Design the large wheel of the spur stage that drives the robot's swing reducer. The pinion has 30 teeth of module 2, 20°, is 16 mm wide and runs 114 mm from the wheel's axis. Its motor gives 6.4 N m, three times that at peak, at 3,000 rpm. We want a reduction of 2.8.

The wheel sits on a hollow gear: a 79.97 mm spigot, 18 high, above a flat seat of 108 mm with six M5 threads on a 96 mm circle. From that seat, the pinion reaches from 1 below to 15 above. The housing's bearing seat hangs over the wheel 17 mm above the seat, out to 58 mm radius, so screws may not stand proud there. The chamber is 244 mm across. It runs in grease, reversing all day. 400 a year.

A reduction of 2.8 from 30 teeth gives 84 teeth: 168 mm pitch diameter, 172 over the tips, and (84 + 30) × 2 / 2 = 114 mm between axes.

The wheel is 14 mm wide. The pinion overlaps it by 1 mm on each side, so small errors in height cost no contact. Peak tooth force is 19.2 / 0.03 = 640 N. Bending is then about 640 / (14 × 2 × 0.43) = 53 MPa, which is low; wear at 9.4 m/s decides the material. So it is 16MnCr5, turned, drilled, hobbed and case-hardened, with the bore ground to 80 mm afterwards to run true on the spigot.

Only 3 mm remain between wheel and housing. The six screw holes are therefore counterbored 10 mm wide and 5.5 deep, which sinks an M5 cap head by half a millimetre.

The part in CadQuery (millimetres):

```python
"""Centre wheel."""

import math
import cadquery as cq

CLEARANCE = 5.5  # M5
CAP_HEAD = 8.5  # ISO 4762: head
LEAD_IN = 0.5

WHEEL_W = 14
WHEEL_BORE = 80
WHEEL_TEETH = 84
J1_MODULE = 2
BACKLASH = 0.12


def polar(r, angle):
    return r * math.cos(math.radians(angle)), r * math.sin(math.radians(angle))


def gear(module, teeth, backlash, width, over=0):
    """A 20 degree spur wheel with a tooth on +x."""
    pitch_r = module * teeth / 2
    base_r, root_r, tip_r = pitch_r * math.cos(math.radians(20)), pitch_r - 1.25 * module, pitch_r + module + over
    middle_r = (root_r + tip_r) / 2

    def involute(r):
        angle = math.acos(min(base_r / r, 1))
        return math.degrees(math.tan(angle) - angle)

    def flank(r, tooth, side):
        return polar(r, 360 * tooth / teeth + side * (90 / teeth - math.degrees(backlash / 2 / pitch_r) + involute(pitch_r) - involute(r)))

    profile = cq.Workplane("XY").moveTo(*flank(root_r, 0, -1))
    for k in range(teeth):
        if k:
            profile = profile.lineTo(*flank(root_r, k, -1))
        profile = (
            profile.threePointArc(flank(middle_r, k, -1), flank(tip_r, k, -1))
            .lineTo(*flank(tip_r, k, 1))
            .threePointArc(flank(middle_r, k, 1), flank(root_r, k, 1))
        )
    return profile.close().extrude(width)


def make_centre_wheel():
    wheel = (
        cq.Workplane("XY")
        .circle(J1_MODULE * (WHEEL_TEETH + 2) / 2)
        .circle(WHEEL_BORE / 2)
        .extrude(WHEEL_W)
        .edges("%CIRCLE")
        .chamfer(LEAD_IN)
    )
    wheel = (
        wheel.faces(">Z")
        .workplane(origin=(0, 0, WHEEL_W))
        .polarArray(96 / 2, 0, 360, 6)
        .cboreHole(CLEARANCE, math.ceil(CAP_HEAD * 1.1), 5.5)
    )
    return wheel.intersect(gear(J1_MODULE, WHEEL_TEETH, BACKLASH, WHEEL_W, 0.1))


result = make_centre_wheel()
```
